Right half of a toy robot's lower body; the left half meets it at x = 0, and this half is negative. Positions are (y back, z up) in mm from the floor under the front axle. It carries:
- 4 mm front axle at (0, 54.5); rear axle at (123.9, 42) in a turning bush, 7 × 6 mm. Wheel hubs start at x -65.5, belts at -55. The rear axle's 7.6 mm collar lies at x -48.5 to -49.7.
- 3 mm waist pin, 22 long, at (-7, 101), through a knuckle 16 wide centred on x = 0. The waist's lug (radius 25 to 32, 28 to 35° below straight back, x -7 to -13) must stop after rising 30° or falling 5°. The waist's post passes up through the deck, 16 mm wide, and 21 mm wide from y 0 to 9; it reaches back to y 35.
- Fixed 3 mm clutch pin at (27.4, 76.9); its pinion ends at x -4.
- Gearbox lugs at (131, 24) and (87.9, 70.1), seated at x -37.1; and at (39.5, 57.2) and (93, 90.5), seated at x -7.9.
- Battery box flange, z 15.7 to 17.2, reaching x -35.3; from y 50.3 to 82.7 its key reaches x -38.5. The battery door, 54 × 83 mm, lies in the floor, centred on x 0 and y 66.5.
- Eight leads, which pass up through the deck at x 0, y 81. Their tie below it, 7.2 mm across, must not follow.
- Left half: 6 mm screw bosses that end at x 0, at (-20, 40), (14, 24), (116, 22.5) and (41, 103), and a tongue that reaches x -1.2.

Lifting puts 25 N on the waist pin. 100,000 a year.

Everything hangs on pins and lugs that point along x, so the half is an ABS shell open toward the joint. One straight mould pull then forms nearly every seat. Walls are 1.8 mm.

Two bosses reach out to x -65.2, 0.3 mm short of the wheel hubs, and carry axle and bush close to the load. The bush's socket narrows from 7.3 mm behind its lead-in to 7.17 mm at its floor, so the bush can turn.

The waist pin sits about 2.9 mm deep in its boss. Half of 25 N on 3 × 2.9 mm is 1.4 MPa. A curved fence holds the waist's lug to its travel, with 0.1° to spare at each end. The clutch pin is pressed into a pillar that ends 0.2 mm from the pinion.

Hollow pillars meet the gearbox lugs, and slotted forks hold the battery flange. Four screws enter from this side through deep wells, whose ends reach 2 mm over the left half's bosses and locate them. A rebate takes the left half's tongue.

The tower's side has no window beside the waist: the 1.8 mm wall runs through. A child's finger could pass a window of 14 × 10 mm there and reach the gap between the waist's lug and the fence's upper end. That gap is 13 mm with the robot upright, and bowing closes it with about 34 N (0.97 N m, where the clutch slips, at 28.5 mm).

CAD program (build123d, mm):

```python
"""Chassis right."""

import functools
from math import cos, radians, sin, sqrt, tan
from build123d import *

WALL = 1.8
THIN = 1.5
DRAFT = 1
RIB_DRAFT = 0.6
PLAY = 0.2
PRESS = 0.08
LEAD_IN = 0.4
PILOT_D = 2.1
CLEAR_D = 2.9
SEAT = 2  # plastic under a screw's head
PILLAR_D = 6
WELL_D = 5.6
PILOT_DEPTH = 7.5
SPIGOT, LAP, LIP = 2, 1.2, 0.9  # a screw's well reaches over its boss, and a shell's tongue behind its mate's lip
PIN_D = 3  # hinge and clutch pins
HEX = 4
COARSE = 1
BOX_H = 26.4
BOX_SPLIT = BOX_H / 2
BOX_LUGS = [((11.5, -15.5), (5.5, -16.5)), ((-42, 17.8), (-36, 15))]  # screw, peg
DRIVE_TEETH, CLUTCH_TEETH, SECTOR_TEETH = 12, 36, 72
CLUTCH_SPAN = COARSE * (DRIVE_TEETH + CLUTCH_TEETH) / 2
CLUTCH_PINION_W = 8
FRONT_R, REAR_R, AXLE_SPAN = 52, 39.5, 124.5
BELT_T = 2
BELT_X = 73.5
TREAD_H = 0.5
FRONT_AXLE = (0, FRONT_R + BELT_T + TREAD_H)
REAR_AXLE = (sqrt(AXLE_SPAN**2 - (FRONT_R - REAR_R) ** 2), REAR_R + BELT_T + TREAD_H)
WHEEL_HUB_L = 8
AXLE_D = 4
AXLE_END = 90
REAR_AXLE_L = 68
COLLAR_D, COLLAR_AT = 7.6, (26.5, 27.7)  # from the rear axle's inner end
BUSH_D, BUSH_L, HUB_X = 7, 6, BELT_X - WHEEL_HUB_L - 0.3
CHASSIS_X, CHASSIS_CHEEK_X, DECK_X, TOWER_X, FLOOR_Z = 51, 36, 34, 27, 13
CHASSIS = [(-8, 95, 4), (-24, 90, 7), (-38, 74, 9), (-46, 52, 12), (-43, 30, 12), (-30, FLOOR_Z, 9),
           (136, FLOOR_Z, 10), (151, 30, 10), (151, 62, 10), (137, 79, 10), (66, 80, 4), (54, 68, 4), (24, 68, 4)]
CHASSIS_CHEEKS = [2.5, 5.5, 6, 5.5, 3.5] + [0.3] * 8
APRON = [(-36, 71), (-42, 68.5), (-48.5, 52, 12), (-45.5, 29, 12), (-35, 17), (-25, 30)]
BUMPER = [(-41, 23), (-37.5, 15), (-22, 13.6), (-22, 30), (-36, 30)]
TOWER = [(-12.5, 90), (-5, 108.7), (58, 111.5), (60, 103), (104, 99.5, 4), (118, 88, 4), (123, 60), (-12.5, 60)]
FIRST_BAY = [(-10, 84), (-10, 50), (20, 50), (20, 107.6), (-3.5, 106.6)]
BAYS = [(21.6, 33.4, 107.9), (35, 47, 108.5), (48.6, 55.5, 109)]  # from y, to y, up to z
BARREL_R, BARREL_X = 7, 12.5
CHASSIS_SCREWS = [(-20, 40), (14, 24), (116, 22.5), (41, 103)]
HARNESS_Y = 81
HARNESS_SLOT = (1.9, 3)
TRACK_BOX_X, TRACK_BOX_RISE = 35.1, 15
BATTERY_Y = 66.5
BATTERY_Z = 15.7
BATTERY_FLANGE = (35.3, 44)
FORK_Y = 17
FORK_T = 1.6
DOOR = (27, 41.5)
TILT_AXIS, TILT_RANGE = (-7, 101), (-5, 30)
SECTOR_SPAN = COARSE * (SECTOR_TEETH + DRIVE_TEETH) / 2
TILT_CLUTCH_ANGLE, TILT_DRIVE_ANGLE, TILT_BOX_X = -35, -10, 7.3
POST_X = 8
POST_FRONT_X = 10.5
STOP_R, STOP_ANGLES, STOP_X = (25, 32), (-35, -28), 13  # the lug that ends the tilt
KNUCKLE_X = POST_X
TILT_PIN_L = 22


def spot(axis, u, v, level):
    return Vector(*{"x": (level, u, v), "y": (u, level, v), "z": (u, v, level)}[axis])


def polar(centre, radius, angle):
    return centre[0] + radius * cos(radians(angle)), centre[1] + radius * sin(radians(angle))


def slope(length, angle=DRAFT):
    return abs(length) * tan(radians(angle))


def rect(u0, u1, v0, v1, radius=0):
    return [(u0, v0, radius), (u1, v0, radius), (u1, v1, radius), (u0, v1, radius)]


def outline(axis, corners, level, inset=0):
    """The closed wire, with its sides moved in by inset: one number, or one for each side."""
    count = len(corners)
    points = [Vector(*corner[:2]) for corner in corners]
    insets = inset if isinstance(inset, (list, tuple)) else [inset] * count
    ways = [(points[(k + 1) % count] - points[k]).normalized() for k in range(count)]
    hand = 1 if sum(points[k - 1].cross(points[k]).Z for k in range(count)) > 0 else -1
    at = lambda point: spot(axis, point.X, point.Y, level)
    turns = []
    for k, corner in enumerate(corners):
        before, after = ways[k - 1], ways[k]
        bend = before.cross(after).Z * hand
        straight = Vector(-after.Y, after.X) * hand * insets[k]
        point = points[k] + ((after * insets[k - 1] - before * insets[k]) / bend if abs(bend) > 1e-6 else straight)
        if len(corner) < 3 or not corner[2]:
            turns.append([at(point)])
            continue
        radius = max(corner[2] - min(insets[k - 1], insets[k]) * (1 if bend > 0 else -1), 0.3)
        half = radians(before.get_angle(after)) / 2
        crown = point + (after - before).normalized() * radius * (1 / cos(half) - 1)
        turns.append([at(point - before * radius * tan(half)), at(crown), at(point + after * radius * tan(half))])
    edges = []
    for turn, following in zip(turns, turns[1:] + turns[:1]):
        edges += [Edge.make_three_point_arc(*turn)] if len(turn) == 3 else []
        edges.append(Edge.make_line(turn[-1], following[0]))
    return Wire(edges)


def stepped(axis, corners, *levels):
    """A ruled loft of one outline through levels (place on the axis, inset)."""
    return Solid.make_loft([outline(axis, corners, level, inset) for level, inset in levels], ruled=True)


def pad(axis, corners, start, end, draft=DRAFT, inset=0, edge=0):
    """An extrusion that narrows by its draft from start to end, where its edge may be broken."""
    taper = inset + slope(end - start, draft)
    if not draft and not edge:
        return Solid.extrude(Face(outline(axis, corners, start, inset)), spot(axis, 0, 0, end - start))
    if not edge:
        return stepped(axis, corners, (start, inset), (end, taper))
    return stepped(axis, corners, (start, inset), (end - edge * (1 if end > start else -1), taper), (end, taper + edge))


def turned(axis, at, *steps):
    """A revolved form through steps (place on the axis, diameter)."""
    u, v = at
    points = [spot(axis, u, v, steps[0][0]), *(spot(axis, u + d / 2, v, level) for level, d in steps), spot(axis, u, v, steps[-1][0])]
    return Solid.revolve(Face(Wire.make_polygon(points)), 360, Axis(spot(axis, u, v, 0), spot(axis, 0, 0, 1)))


def peg(axis, at, d, root, tip, draft=DRAFT, edge=0):
    """A round boss, or the core pin of a hole: d at its tip, wider at its root."""
    way = 1 if tip > root else -1
    end = [(tip - way * edge, d), (tip, d - 2 * edge)] if edge else [(tip, d)]
    return turned(axis, at, (root, d + 2 * slope(tip - root, draft)), *end)


def bore(axis, at, d, mouth, floor, lead=LEAD_IN, draft=0):
    """A hole with a lead-in at its mouth."""
    way = 1 if floor > mouth else -1
    return turned(axis, at, (mouth, d + 2 * lead), (mouth + way * lead, d), (floor, d - 2 * slope(floor - mouth, draft)))


def socket(axis, at, d, mouth, floor):
    return bore(axis, at, d, mouth, floor, draft=RIB_DRAFT)


def pillar(axis, at, outside, tip, d=PILOT_D, depth=PILOT_DEPTH):
    """A tall boss from a shell's outside to its tip, and its cuts: the hole in the tip and the core from outside."""
    way = 1 if tip > outside else -1
    post = peg(axis, at, max(d + 3.4, PILLAR_D), outside, tip, RIB_DRAFT)
    return post, [bore(axis, at, d, tip, tip - way * depth), peg(axis, at, 3.2, outside - way, tip - way * (depth + THIN), RIB_DRAFT)]


def well(axis, at, outside, tip, over=0):
    """A sunk screw seat from a shell's outside to its tip, and its cuts; over: the boss that a collar on the tip locates."""
    way = 1 if tip > outside else -1
    end = tip + way * SPIGOT * bool(over)
    collar = [socket(axis, at, over + PLAY, end, tip)] if over else []
    post = peg(axis, at, WELL_D + 2.8, outside, end, RIB_DRAFT)
    return post, [peg(axis, at, WELL_D, outside - way, tip - way * SEAT, RIB_DRAFT), peg(axis, at, CLEAR_D, tip - way * SEAT, tip, 0), *collar]


def fit(features, within=None):
    """Adds bosses, trimmed to a skin if one is given, and then makes their cuts."""
    add([post & within if within else post for post, _ in features])
    add([cut for _, cuts in features for cut in cuts], mode=CUT)


def drawn_out(solid, seam, length):
    """The faces that a solid has in a seam's plane, extruded across it."""
    faces = [face for face in solid.faces().filter_by(seam) if abs(seam.to_local_coords(face.center()).Z) < 0.01]
    return [Solid.extrude(face, seam.z_dir * length) for face in faces]


def frame(origin, x_dir, z_dir):
    return Plane(origin=origin, x_dir=x_dir, z_dir=z_dir).location


def beside(x, at):
    """Coordinates whose x, y and z lie along the robot's y, z and x."""
    return frame((x, *at), (0, 1, 0), (1, 0, 0))


CUT = Mode.SUBTRACT
TILT_CLUTCH = polar(TILT_AXIS, SECTOR_SPAN, TILT_CLUTCH_ANGLE)
TILT_DRIVE = polar(TILT_CLUTCH, CLUTCH_SPAN, TILT_DRIVE_ANGLE)
LEFT_BOX, RIGHT_BOX = (beside(side * TRACK_BOX_X - BOX_SPLIT, REAR_AXLE) * Rot(0, 0, -TRACK_BOX_RISE) for side in (1, -1))
TILT_BOX = frame((TILT_BOX_X, *TILT_DRIVE), (0, -1, 0), (-1, 0, 0))


def point(place, *local):
    return (place * Pos(*local)).position


def lugs(box):
    return [point(box, *at, BOX_SPLIT) for at, _ in BOX_LUGS]


@functools.cache
def chassis_skin(wall):
    """The left half's outside, or with a wall the room in it."""
    draft = wall + slope(CHASSIS_CHEEK_X)
    cheeks = [draft + inset for inset in CHASSIS_CHEEKS]
    edge = [(CHASSIS_X - wall, cheeks)] if wall else [(CHASSIS_X - 0.8, cheeks), (CHASSIS_X, [inset + 0.8 for inset in cheeks])]
    ramp = [(-4, 99.5), (-12, 99.5), (-25, 89), (-20, 82), (-2, 88)]
    with BuildPart() as skin:
        if wall:
            add(pad("x", TOWER, 0, TOWER_X - wall, inset=wall))
        else:
            add(pad("x", TOWER, 0, DECK_X))
            bays = [FIRST_BAY, *(rect(first, last, 50, top) for first, last, top in BAYS), rect(57.2, 130, 50, 120)]
            add([pad("x", bay, DECK_X, TOWER_X) for bay in bays], mode=CUT)
        add(stepped("x", CHASSIS, (0, wall), (CHASSIS_CHEEK_X - wall / 4, draft), *edge))
        add(pad("x", APRON, 0, CHASSIS_CHEEK_X + 1 - wall, inset=wall, edge=0 if wall else 2))
        add([pad("x", BUMPER, 0, 22 - wall, inset=wall), pad("x", BUMPER, 0, 27 - wall, inset=1.2 + wall, edge=0 if wall else 0.5)])
        if not wall:  # the frames beside the apron step down from it
            add(pad("x", APRON, 0, 28, inset=-0.7, edge=0.6))
        add(peg("x", TILT_AXIS, 2 * (BARREL_R - wall * 0.9), 0, BARREL_X - wall, edge=0 if wall else 1))
        add(pad("x", ramp, 0, BARREL_X - 1 - wall, inset=wall))
    return skin.part


@functools.cache
def chassis_half():
    with BuildPart() as half:
        add(chassis_skin(0))
        add(chassis_skin(WALL), mode=CUT)
        add(peg("x", TILT_AXIS, 6, TOWER_X, KNUCKLE_X + 0.1, RIB_DRAFT) & chassis_skin(0.6))
        add(bore("x", TILT_AXIS, PIN_D, KNUCKLE_X + 0.1, TILT_PIN_L / 2 + 0.1, 0.3), mode=CUT)
        for at, d, through in ((FRONT_AXLE, AXLE_D + 0.1, AXLE_D + 0.2), (REAR_AXLE, BUSH_D + PLAY, HEX + 1.6)):
            add(peg("x", at, d + 3.6, CHASSIS_X - 1, HUB_X))
            add([socket("x", at, d + 0.1, HUB_X, HUB_X - BUSH_L), peg("x", at, through, CHASSIS_X - WALL, HUB_X - BUSH_L, 2)], mode=CUT)
        add(peg("x", REAR_AXLE, COLLAR_D + 0.8, CHASSIS_X - 3, AXLE_END - REAR_AXLE_L + COLLAR_AT[1] + 0.3), mode=CUT)
        fit([pillar("x", (lug.Y, lug.Z), CHASSIS_X, TRACK_BOX_X + SEAT) for lug in lugs(LEFT_BOX)])
        for y in (BATTERY_Y - FORK_Y, BATTERY_Y + FORK_Y):  # forks that hold the battery box's flange down, and its key between them
            add(pad("x", rect(y - FORK_T / 2, y + FORK_T / 2, FLOOR_Z + 1.5, 22), CHASSIS_X - 1, BATTERY_FLANGE[0] - 2.3, RIB_DRAFT))
            add(pad("x", rect(y - 2, y + 2, BATTERY_Z - 0.1, BATTERY_Z + THIN + 0.1), 30, BATTERY_FLANGE[0] + 0.1, 0), mode=CUT)
        add(pad("x", rect(BATTERY_Y - DOOR[1] - 0.6, BATTERY_Y + DOOR[1] + 0.6, 10, 17), 0, DOOR[0] + PLAY, RIB_DRAFT), mode=CUT)
        add(pad("x", rect(-4, 35.9, 106, 114), 0, POST_X + 0.5), mode=CUT)  # the waist post's way
        add(pad("x", rect(-4, 10.4, 106, 114), 0, POST_FRONT_X + 0.5), mode=CUT)
        add(pad("x", rect(HARNESS_Y - HARNESS_SLOT[0], HARNESS_Y + HARNESS_SLOT[0], 97, 105), 0, HARNESS_SLOT[1]), mode=CUT)
    return half.part


def chassis_wall(at):
    return TOWER_X if at[1] > 70 else CHASSIS_X


def about_waist(radius, first, last):
    """Corners of a bow about the tilt axis."""
    crown = polar(TILT_AXIS, radius / cos(radians(first - last) / 2), (first + last) / 2)
    return [polar(TILT_AXIS, radius, first), (*crown, radius - 7), polar(TILT_AXIS, radius, last)]


def tilt_fence():
    """The post's lug runs between its two ends."""
    inner, outer = STOP_R
    low, high = STOP_ANGLES[0] + TILT_RANGE[0] - 0.1, STOP_ANGLES[1] + TILT_RANGE[1] + 0.1
    corners = [polar(TILT_AXIS, inner, low), *about_waist(outer + 1.2, low, high), polar(TILT_AXIS, inner, high),
               polar(TILT_AXIS, inner, high + 6.5), *about_waist(outer + 2.8, high + 4.5, low - 4.5), polar(TILT_AXIS, inner, low - 6.5)]
    return pad("x", corners, 1 - TOWER_X, -POST_X - 0.6, RIB_DRAFT, inset=-slope(TOWER_X - 1 - STOP_X, RIB_DRAFT))


with BuildPart() as half:
    add([chassis_half().mirror(Plane.YZ), tilt_fence()])
    add(drawn_out(chassis_skin(LIP), Plane.YZ, -LAP - 0.1), mode=CUT)
    fit([well("x", at, -chassis_wall(at), 0, PILLAR_D) for at in CHASSIS_SCREWS])
    fit([pillar("x", (lug.Y, lug.Z), -chassis_wall((lug.Y, lug.Z)), lug.X - SEAT) for lug in lugs(TILT_BOX)])
    fit([pillar("x", TILT_CLUTCH, -TOWER_X, -CLUTCH_PINION_W / 2 - 0.2, PIN_D - PRESS / 2, 5.8)])

result = half.part
```
